This ring is the joint of a throwing head. It tilts in a yoke, holds the end of a sprung ball guide, and lets the barrel roll about its own axis.

Datum: where the tilt axis (y) crosses the barrel's axis (z, along the shot).
- Yoke: two 2 mm arms, 66 mm apart inside, with 6.2 mm holes for an M6 x 10 grip and an M6 x 8 screw. On the -y side a curved slot limits the tilt by a 3 mm pin at z = 11.
- Barrel: a 52 mm spigot from z = -3.8 to its shoulder at 22, with a groove 49 mm across at z = 12. An M4 x 16 thumb screw from above locks it there. The barrel rolls 90 degrees each way, to stops. The head of an M3 screw at z = 28, on top when the roll is 0, turns with it.
- Guide: a wire coil 48.6 mm across and 44.2 inside; its last turns lie at about z = -10 to -5 and must hold by their own spring.

The head weighs 0.8 kg and acts 75 mm ahead, 0.6 N m. Coaches need to read the roll angle. Make 3,000 a year.

Two bores on one axis decide the process: the ring is turned from aluminium tube, 72 mm across. The front bore is 52.1 mm, so the barrel turns with 0.1 mm of play. Behind a step at z = -4 the bore narrows to 47.4 mm; the coil is twisted in 1.2 mm under its free size and grips.

Two flats 66 mm apart let the yoke's arms clamp on broad faces. They leave 6.95 mm of wall for the M6 threads. The grip's stud, after arm and a 1.6 mm washer, enters 6.4 mm and stops short of the barrel.

At the top the full 10 mm wall takes the M4 lock screw over the barrel's groove. The stop pin's hole is reamed to 2.98 mm for a press fit.

The ring is anodised black. Then eleven marks, every 15 degrees from -75 to 75, are milled 0.3 mm deep into the front face beside the barrel's shoulder, so that they show bright. The M3 screw's head is their pointer.

Marks from -45 to 45 alone would cover only half of the roll: from 45 to 90 degrees each way the angle couldn't be read. With those at 60 and 75 the scale runs on to the stops, which give 90. All marks reach from radius 29 to 33, so that those at 75 stay 1.1 mm clear of the flats; out to 34, they would leave 0.14 mm.

The part in CadQuery (millimetres):

```python
"""Roll collar."""

import cadquery as cq

YOKE_W = 66
COIL_WIRE = 2.2
COIL_D = 46.4
COIL_SEAT = COIL_D + COIL_WIRE - 1.2  # the end turns are twisted in, and grip
PITCH_STOP_R = 11
ROLL_D, ROLL_Z0, ROLL_Z1, ROLL_STEP, ROLL_LOCK_Z, ROLL_TICKS = 72, -12, 22, -4, 12, range(-75, 76, 15)
BARREL_SPIGOT = 52
ROLL_BORE = BARREL_SPIGOT + 0.1
TICK = (29, 33)  # keeps the marks at 75 degrees clear of the flats
PITCH_PIN_HOLE = 2.98

outer, seat, bore = ROLL_D / 2, COIL_SEAT / 2, ROLL_BORE / 2

collar = (
    cq.Workplane("XZ")
    .polyline([
        (seat + 0.5, ROLL_Z0), (outer - 1, ROLL_Z0), (outer, ROLL_Z0 + 1), (outer, ROLL_Z1 - 1),
        (outer - 1, ROLL_Z1), (bore + 0.3, ROLL_Z1), (bore, ROLL_Z1 - 0.3),
        (bore, ROLL_STEP), (seat, ROLL_STEP), (seat, ROLL_Z0 + 0.5),
    ])
    .close()
    .revolve(360, (0, 0, 0), (0, 1, 0))
    .intersect(cq.Workplane("XY").box(2 * ROLL_D, YOKE_W, 2 * ROLL_D))
)

pivot_holes = cq.Workplane("XZ").circle(6 / 2).extrude(ROLL_D, both=True)
pin_hole = cq.Workplane("XZ").center(0, PITCH_STOP_R).circle(PITCH_PIN_HOLE / 2).extrude(outer)
lock_hole = cq.Workplane("YZ").center(0, ROLL_LOCK_Z).circle(4 / 2).extrude(ROLL_D)
collar = collar.cut(pivot_holes).cut(pin_hole).cut(lock_hole)

# spin scale
ticks = (
    cq.Workplane("XY", origin=(0, 0, ROLL_Z1))
    .polarArray(sum(TICK) / 2, ROLL_TICKS[0], ROLL_TICKS[-1] - ROLL_TICKS[0], len(ROLL_TICKS))
    .slot2D(TICK[1] - TICK[0], 1)
    .extrude(-0.3)
)

result = collar.cut(ticks)
```
